A powered hip brace is held by a belt in two halves that overlap in front. A woven band carries the pull, about 200 N. This piece is the padding between the right half's band and the wearer. Measure from the hip axis, forward and up.

- Band: 1 mm thick, sewn to the padding's outer face. In front it is 50 mm wide, centred 44 mm up; it widens toward the rear, where another pad covers it.
- Rear: the band is folded round a bar that leans 22 degrees back through the axis. Fold and seam reach 24 mm ahead of the bar's middle and must stay free.
- Wearer's side: flat, 168 mm from the body's middle. Front: flat, 108 mm forward. The corner between them has a 60 mm radius.
- At the left front corner it runs at least 35 mm in under the other half, whose inner radius there is 60. Padding, band and a 1 mm tape share 7 mm.
- Sweat, and many wearers.
- 800 a year.

The band takes the pull, so this piece only has to spread pressure and bend easily round the body. Foam laminated between two fabrics does that, can be sewn, and is cut flat on a steel-rule die. The foam must be closed-cell: the cut edges are bare, and an open-cell foam would soak up each wearer's sweat there.

Under the other half, 7 mm less the band and the tape leaves 5 mm, so it is 5 mm thick throughout. Its inner radius there comes to 60 - 7 = 53 mm.

At its front end it is 70 mm high, from 6 to 76 mm above the axis. The band covers 19 to 69 in front, so its edges don't reach the skin: 13 mm of padding stand below it and 7 above at that end, 12 and just under 5 at the right corner.

The rear edge leans 22 degrees like the bar and starts 25 mm ahead of it, just clear of the seam, which would otherwise be sewn through foam. The front end runs 40 mm into the far corner, and its corners are rounded to 20 mm so that they don't dig in.

The model, in CadQuery:

```python
"""Right belt. x runs forward, y up and z away from the wearer; the origin lies on the inner face, 20 mm ahead of the hip axis and level with it."""

from math import cos, radians, sin, tan
import cadquery as cq

NECK_LEAN = 22  # the bar leans back
BELT_PLATE_W = 16
BELT_T = 5
TAPE_T = 1
PAD_X = 168
BELT_Y, BELT_R, BELT_START, BELT_LAP = 108, 60, 20, 40  # BELT_LAP: how far each half runs into the other's curve
CORE_T = 1
SLEEVE_LAP = 12


def polar(r, angle):
    return r * cos(radians(angle)), r * sin(radians(angle))


def arc_length(angle, radius, t):
    return radians(abs(angle)) * (radius + t / 2)


def by_bar(along, behind):
    """A point of a belt's flat: up the bar from the hip axis, and back from the bar's middle."""
    forward, up = polar(1, 90 + NECK_LEAN)
    return along * forward - behind * up - BELT_START, along * up + behind * forward


BELT_REAR = -BELT_PLATE_W / 2 - SLEEVE_LAP - 5
BELT_PLY = BELT_T + CORE_T + TAPE_T
FAR_R = BELT_R - BELT_PLY

# Where the bends start and end along the flat
FRONT_START = BELT_Y - BELT_R - BELT_START
FRONT_END = FRONT_START + arc_length(90, BELT_R, BELT_T)
FAR_START = FRONT_END + 2 * (PAD_X - BELT_R)
RIGHT_END = FAR_START + BELT_LAP

flat = (
    cq.Workplane("XY")
    .polyline([by_bar(-2, BELT_REAR), (RIGHT_END, 6), (RIGHT_END, 76), by_bar(68, BELT_REAR)])
    .close()
    .extrude(BELT_T)
    .edges("|Z and (not >X)")
    .fillet(8)
    .edges("|Z and >X")
    .fillet(20)
)


def stretch(start, end):
    """The part of the flat between two places along it."""
    area = cq.Workplane("XY").box(end - start, 100, 4 * BELT_T, centered=(False, False, True))
    return flat.intersect(area.translate((start, 0, 0)))


def bent(start, angle, r, centre, turned):
    """The stretch from start, bent round an axis along y through centre; its sides stay square to the faces."""
    length, middle = arc_length(angle, r, BELT_T), r + BELT_T / 2
    outline = stretch(start, start + length).faces("<Z").wires().val()
    facing = radians(turned + angle / 2)
    plane = cq.Plane(origin=centre, xDir=(cos(facing), 0, -sin(facing)), normal=(sin(facing), 0, cos(facing)))

    def section(distance):
        """The outline, cast from the axis onto a plane at this distance."""
        def seen(p):
            return plane.toWorldCoords((distance * tan((p.x - start - length / 2) / middle), p.y, distance))

        edges = []
        for edge in outline.Edges():
            points = edge.positions([i / 10 for i in range(11)])
            if abs(points[0].x - points[-1].x) < 1e-6:
                edges.append(cq.Edge.makeLine(seen(points[0]), seen(points[-1])))
            else:
                edges.append(cq.Edge.makeSpline([seen(p) for p in points], parameters=[float(i) for i in range(11)]))
        return cq.Wire.assembleEdges(edges)

    wedge = cq.Solid.makeLoft([section(40), section(70)], True)
    return (
        cq.Workplane(cq.Plane(origin=centre, xDir=(-1, 0, 0), normal=(0, 1, 0)))
        .circle(r + BELT_T)
        .circle(r)
        .extrude(100)
        .intersect(cq.Workplane(obj=wedge))
    )


side_x = FRONT_START + BELT_R  # inner face of the stretch that runs towards the back
side_end = -BELT_R - (FAR_START - FRONT_END)

rear = stretch(-100, FRONT_START)
front_bend = bent(FRONT_START, 90, BELT_R, (FRONT_START, 0, -BELT_R), 0)
side = (
    stretch(FRONT_END, FAR_START)
    .translate((-FRONT_END, 0, 0))
    .rotate((0, 0, 0), (0, 1, 0), 90)
    .translate((side_x, 0, -BELT_R))
)
far_bend = bent(FAR_START, 45, FAR_R, (side_x - FAR_R, 0, side_end), 90)

result = rear.union(front_bend).union(side).union(far_bend)
```
